This bar connects a servo crank in the thigh to the arm that pitches the hip. Heights are above the knee axis, depths outward from the thigh's middle plane.

Both pins are 2.96 mm thick and 1.1 long, and travel on circles of 6.5 mm radius. The crank's centre is 14.3 mm high and 10.5 behind the knee; its pin starts at depth 11.35. The hip's centre is 41 mm high and straight above the knee; its pin starts at 14.85. The two arms stay parallel, and swing from 38° above forward to 82° below.

The wall behind the bar is at depth 11.1 up to a height of 26.3, then slopes out to 14.6 at 31.3. The shell in front is at 13.3 up to a height of about 14, and at 16.4 above that. A screw head on each pin keeps the bar on.

The pull or push reaches 48 N in steady use and 144 N if the servo stalls at an end of travel. 120 a year, greased once.

The two pins start 3.5 mm apart in depth, so a flat bar can't serve. The link is a 1 mm strip, 5 mm wide, with a 3.5 mm joggle. Phosphor bronze bends without cracking and runs on a greased steel pin without a bush. The blank is laser cut, bent, and then reamed in a jig to 3 mm holes 28.7 mm apart.

The joggle starts 7.3 mm from the crank's pin and rises at 35°. The link travels up and down by about 10 mm. From there the joggle stays above the shell's step at its lowest and clears the sloping wall at its highest.

At stall the eye's 2 mm² carries 144 / 2 = 72 MPa. The joggle is worse, because its upper bend lies 2 mm off the line of pull. There 48 N gives about 125 MPa, and a stall at the end of travel about 375 MPa. That needs hard-rolled strip, and is the part's weak point.

The model, in FreeCAD:

```python
"""Hip link."""

import FreeCAD as App
import Part
from FreeCAD import Vector
from math import hypot, radians, tan

LINK_W = 5
LINK_T = 1
JOGGLE = 3.5
JOGGLE_AT = 7.3
JOGGLE_ANGLE = 35
JOGGLE_R = 2
PIN_HOLE = 3
THIGH_L = 41
HIP_SERVO_Y = -10.5
HIP_SERVO_Z = 14.3
HIP_LINK_L = hypot(HIP_SERVO_Y, THIGH_L - HIP_SERVO_Z)
FAR = 100


def fore_aft(points, y0, y1):
    """An outline in x and z, from y0 to y1."""
    corners = [Vector(x, y0, z) for x, z in points]
    face = Part.Face(Part.makePolygon(corners + corners[:1]))
    return face.extrude(Vector(0, y1 - y0, 0))


def round_corners(shape, corners, r):
    """Round the edges along y that pass through the given x and z."""
    edges = [e for e in shape.Edges
             if any((e.CenterOfMass - Vector(x, 0, z)).Length < 1e-4 for x, z in corners)]
    return shape.makeFillet(r, edges)


def link_outline(length, z0, z1):
    r = LINK_W / 2
    slot = Part.Wire([
        Part.LineSegment(Vector(0, -r, z0), Vector(length, -r, z0)).toShape(),
        Part.Arc(Vector(length, -r, z0), Vector(length + r, 0, z0), Vector(length, r, z0)).toShape(),
        Part.LineSegment(Vector(length, r, z0), Vector(0, r, z0)).toShape(),
        Part.Arc(Vector(0, r, z0), Vector(-r, 0, z0), Vector(0, -r, z0)).toShape(),
    ])
    body = Part.Face(slot).extrude(Vector(0, 0, z1 - z0))
    for x in (0, length):
        body = body.cut(Part.makeCylinder(PIN_HOLE / 2, z1 - z0 + 2, Vector(x, 0, z0 - 1)))
    return body


def make_hip_link():
    """Joggled, to pass from the narrow lower thigh into the wider upper thigh.

    The origin is on the crank pin's axis, at the link's inner face; x runs to the hip's pin, and z outward.
    """
    run, shift = JOGGLE / tan(radians(JOGGLE_ANGLE)), LINK_T * tan(radians(JOGGLE_ANGLE / 2))
    a, b, inner, outer = JOGGLE_AT, JOGGLE_AT + run, JOGGLE_R, JOGGLE_R + LINK_T
    strip = [(-FAR, 0), (a, 0), (b, JOGGLE), (FAR, JOGGLE), (FAR, JOGGLE + LINK_T), (b - shift, JOGGLE + LINK_T), (a - shift, LINK_T), (-FAR, LINK_T)]
    link = fore_aft(strip, -LINK_W, LINK_W)
    link = round_corners(link, (strip[1], strip[5]), outer)
    link = round_corners(link, (strip[2], strip[6]), inner)
    return link.common(link_outline(HIP_LINK_L, -1, 2 * JOGGLE))


result = make_hip_link()
Part.show(result)
```
